Two plastic half shells make up a round gauge housing. At the cable end they need one part that keeps them shut and holds the face plate in. It goes on by palm pressure and must come off with a blade for recalibration, without damage.

Datum is the front of the face plate's film, which is 57 mm across. The shells' neck is 61.2 mm across and runs from 0.4 to 8.4 mm behind the datum; behind that the body is 65 mm. Round the neck is a groove 0.45 mm deep, its floor 5.8 to 6.7 mm back, with a 45° flank toward the front. At 0° and 180°, on the seam, keyways 2.4 mm wide run through plate edge and neck, in to radius 28.5 and 8 mm back. Use them to stop rotation.

Leave the face open to radius 26 for the cable's hood below the axis, and up to 17.3 mm above it for an adjusting hole. Stay within 70 mm across and 4 mm in front. 0 to 50 °C, 10,000 a year.

ABS suits a visible snap part that has to stretch a little. The ring is injection moulded, 65.7 mm across with a wall of about 2 mm.

Four lugs, each 10° long, catch 0.4 mm behind the neck's surface. Their holding faces slope at 45° like the groove's flank, so the ring can be prised off and the lugs strip from the mould's core without slides. Stretching over the neck takes about 0.4 / 30.6 = 1.3%. The slope also limits how hard the plate can be pulled outward, which needs a test.

The front lip opens at radius 27.8: it covers 0.7 mm of the film's edge and leaves the hood free. A narrow bar crosses the opening 18.9 mm above the axis, clear of the adjusting hole.

Two 2 mm keys run 7.6 mm back into the keyways, with 0.2 mm of play each side. At the same angles the back rim has notches, 3 mm wide and 0.8 mm deep, for the blade.

CAD program (CadQuery, mm):

```python
"""End ring. It keeps the halves shut and the face plate in their rebate; two keys keep ring and plate from turning.

Four ramped lugs snap into the necks' groove under a palm; a blade in the notches at the seam prises it off.

Drawn with y up and z toward the cable. z counts from the shells' back face, so the datum, the film's front, is at LIP_Z = 78.56."""

from math import hypot, radians, sqrt, tan
import cadquery as cq

SHELL_L = 70
DRAFT = 1
NECK_R = 30.6
SNAP_Z = 72.8
SNAP_CATCH = 0.4
SNAP_RAMP = 45
SNAP_LUGS = 4
SNAP_ARC = 10
KEY_W, KEY_R, KEY_Z = 2, 28.7, 71
RING_R, RING_END_Z, RING_FACE_R, RING_CHAMFER = 32.8, 81, 31, 2.5
RING_BORE_R = NECK_R + 0.15
WINDOW_R, BAR_Y, BAR_W = 27.8, 18.9, 1
WINDOW_ROUND, WINDOW_DRAFT = 0.8, 3
PRY_W, PRY_H = 3, 0.8
PLATE_Z = 77.1
PLATE_T = 1.21
OVERLAY_T = 0.25
LIP_Z = PLATE_Z + PLATE_T + OVERLAY_T
CATCH_R, RAMP = NECK_R - SNAP_CATCH, 1 / tan(radians(SNAP_RAMP))
RING_INSIDE = [(RING_BORE_R + 0.05, SHELL_L + 0.2), (RING_BORE_R - 0.1, LIP_Z), (0, LIP_Z)]
RING_LUG = [(CATCH_R + 0.75, SNAP_Z - 2.4), (CATCH_R + 0.75, SNAP_Z + 0.75 * RAMP), (CATCH_R, SNAP_Z), (CATCH_R, SNAP_Z - 0.3)]


def revolved(section, arc=360):
    """A section turned about z."""
    return cq.Workplane("XZ").polyline(section).close().revolve(arc, (0, 0, 0), (0, 1, 0))


def pry_notches():
    return cq.Workplane("XY", origin=(0, 0, RING_INSIDE[0][1])).box(2 * RING_R + 4, PRY_W, 2 * PRY_H)


def upper_window(plane, grow):
    """The outline above the bar, with rounded corners, grown outwards."""
    r = WINDOW_R + grow
    y = BAR_Y + (BAR_W + 0.3) / 2
    round_y = y + WINDOW_ROUND
    round_x = sqrt((WINDOW_R - WINDOW_ROUND) ** 2 - round_y**2)
    scale = r / hypot(round_x, round_y)
    return (
        plane.moveTo(-round_x, y - grow)
        .lineTo(round_x, y - grow)
        .tangentArcPoint((round_x * scale, round_y * scale), relative=False)
        .threePointArc((0, r), (-round_x * scale, round_y * scale))
        .tangentArcPoint((-round_x, y - grow), relative=False)
        .close()
    )


def lower_window(plane, grow):
    """The outline below the bar, grown outwards."""
    r = WINDOW_R + grow
    y = BAR_Y - (BAR_W + 0.3) / 2 + grow
    x = sqrt(r**2 - y**2)
    return plane.moveTo(-x, y).threePointArc((0, -r), (x, y)).close()


shoulder, crest = (RING_R - 0.1, RING_END_Z - RING_CHAMFER), (RING_FACE_R, RING_END_Z)
ring = (
    revolved([(0, RING_END_Z), crest, shoulder, (RING_R + 0.05, SHELL_L + 0.2), *RING_INSIDE])
    .edges()
    .filter(lambda e: e.geomType() == "CIRCLE" and abs(e.Center().z - shoulder[1]) < 0.01)
    .fillet(0.8)
    .edges(">Z")
    .fillet(0.6)
)

for i in range(SNAP_LUGS):
    angle = 45 - SNAP_ARC / 2 + i * 360 / SNAP_LUGS
    ring = ring.union(revolved(RING_LUG, SNAP_ARC).rotate((0, 0, 0), (0, 0, 1), angle))

window_h = RING_END_Z - LIP_Z
for outline in (upper_window, lower_window):
    base = outline(cq.Workplane("XY", origin=(0, 0, LIP_Z)), 0)
    window = outline(base.workplane(offset=window_h), window_h * tan(radians(WINDOW_DRAFT))).loft(ruled=True)
    ring = ring.cut(window)

key_l = RING_BORE_R + 0.5 - KEY_R
key_draft = 2 * (LIP_Z - KEY_Z) * tan(radians(DRAFT))
key = (
    cq.Workplane("XY", origin=(KEY_R + key_l / 2, 0, KEY_Z))
    .rect(key_l - key_draft, KEY_W - key_draft)
    .workplane(offset=LIP_Z - KEY_Z)
    .rect(key_l, KEY_W)
    .loft(ruled=True)
)
ring = ring.union(key).union(key.rotate((0, 0, 0), (0, 0, 1), 180))
ring = ring.cut(pry_notches())

result = ring
```
